Wanted, 300,000 times a year: the carrier for the coil of a small trip solenoid in a 240 V circuit breaker, which insulates the winding from its steel frame and guides the plunger. It takes 580 turns of 0.15 mm wire, about 0.17 mm over the enamel and 12 ohms in all, which carry some 10 A for one 60 Hz cycle at each trip. The frame's legs are 15.6 mm apart, its base lies 4.6 mm below the plunger axis, and the housing leaves 5.1 mm to each side and 4.5 mm above; along the axis a 3.5 mm plunger slides 3 mm against a spring 3.2 mm in diameter.

The wire decides the proportions. Between the flanges there are 13.8 mm, or 81 turns a layer, so 580 turns need eight layers and 1.36 mm of depth. The bobbin offers 1.55 mm, from a 5.3 mm tube to 8.4 mm flanges.

It is injection-moulded in flame-retardant, glass-filled PBT. A trip puts 10² × 12 / 60 = 20 J into the coil, which warms its 1.9 g of copper by about 27 K, so the plastic sees only a brief, mild rise.

The bore is 3.8 mm at both ends and narrows to 3.67 mm in the middle, because two core pins meet there, each with half a degree of draft. A single pin from one end would leave 3.53 mm at the far end, too close to a 3.5 mm plunger.

The tube wall is 0.75 mm at the ends and the flanges are 0.8 mm thick. At 15.4 mm long, the bobbin has 0.2 mm of play between the frame's legs.

CAD program (FreeCAD, mm):

```python
"""Bobbin."""

import math

import FreeCAD as App
import Part
from FreeCAD import Vector

DRAFT = 0.5
PLUNGER_D = 3.5
BOBBIN_D, BOBBIN_TUBE, BOBBIN_L, FLANGE_T = 8.4, 5.3, 15.4, 0.8


def drafted(d, start, end):
    """Makes a round moulded feature, which narrows by the draft from start to end."""
    length = abs(end - start)
    end_radius = d / 2 - length * math.tan(math.radians(DRAFT))
    return Part.makeCone(d / 2, end_radius, length, Vector(0, 0, start), Vector(0, 0, end - start))


bobbin = Part.makeCylinder(BOBBIN_TUBE / 2, BOBBIN_L)
flanges = [
    Part.makeCylinder(BOBBIN_D / 2, FLANGE_T, Vector(0, 0, z))
    for z in (0, BOBBIN_L - FLANGE_T)
]
bobbin = bobbin.multiFuse(flanges).removeSplitter()
bobbin = bobbin.cut(drafted(PLUNGER_D + 0.3, BOBBIN_L, BOBBIN_L / 2))
bobbin = bobbin.cut(drafted(PLUNGER_D + 0.3, 0, BOBBIN_L / 2))

result = bobbin
Part.show(result)
```
